- Each end of a vibration isolation table's stand needs a low member from front leg to rear leg. It also carries a front caster.
- The legs' facing sides are 800 mm apart and 100 mm wide. The member sits centred on them, its underside 15 mm above their lower ends.
- A 100 mm square caster plate is welded underneath, its centre 75 mm from the front leg. The wheel touches the floor up to 30 mm from that centre.
- A 50 mm square rail, at the same height, butts against the middle of its inner side.
- One of the two carries a rating plate of 56 x 36 mm on its inner side, centred 83 mm from the front leg.
- The two front casters carry 2.5 kN of the empty table; on a sill one may take it all.
- People stand on it: 1,000 N.
- The finished frame goes through a baking oven.
- 300 a year.

Square tube of 50 mm suits what joins it: the middle rail ends flush with it above and below, and the 36 mm rating plate fits on the 38 mm flat between the rounded corners. It is S235 with 3 mm walls, sawn to 800 mm and welded between the legs.

Both main loads leave it far below the 235 MPa yield, with the ends taken as free to turn:
- **Sill:** one wheel with the whole 2.5 kN, turned to stand 105 mm from the leg, gives 2,500 x 105 x 695/800/7,790 = 29 MPa.
- **Foot:** 1,000 N in the middle gives 1,000 x 800/4/7,360 = 27 MPa at the vent hole.

The wheel's 30 mm offset also twists the rail. The closed section takes that at 2,500 x 30/(2 x 2,190 x 3) = 6 MPa.

A 4 mm vent in the middle of the underside lets air escape, since the legs close both ends before the frame is powder coated.

The model, in FreeCAD:

```python
"""Lower end rail."""

import FreeCAD as App
import Part
from FreeCAD import Vector

LEG_Y = 450
LEG = 100
RAIL = 50
RAIL_R = 6
RAIL_WALL, VENT_D = 3, 4
END_RAIL_L = 2 * LEG_Y - LEG


def rounded_bar(length, width, height, radius):
    bar = Part.makeBox(length, width, height, Vector(-length / 2, -width / 2, -height / 2))
    long_edges = [e for e in bar.Edges if e.BoundBox.XLength > length / 2]
    return bar.makeFillet(radius, long_edges)


length = END_RAIL_L
height = RAIL

outer = rounded_bar(length, RAIL, height, RAIL_R)
inner = rounded_bar(length, RAIL - 2 * RAIL_WALL, height - 2 * RAIL_WALL, RAIL_R - RAIL_WALL)
vent = Part.makeCylinder(VENT_D / 2, RAIL_WALL, Vector(0, 0, -height / 2))
tube = outer.cut(inner).cut(vent)

result = tube
Part.show(result)
```
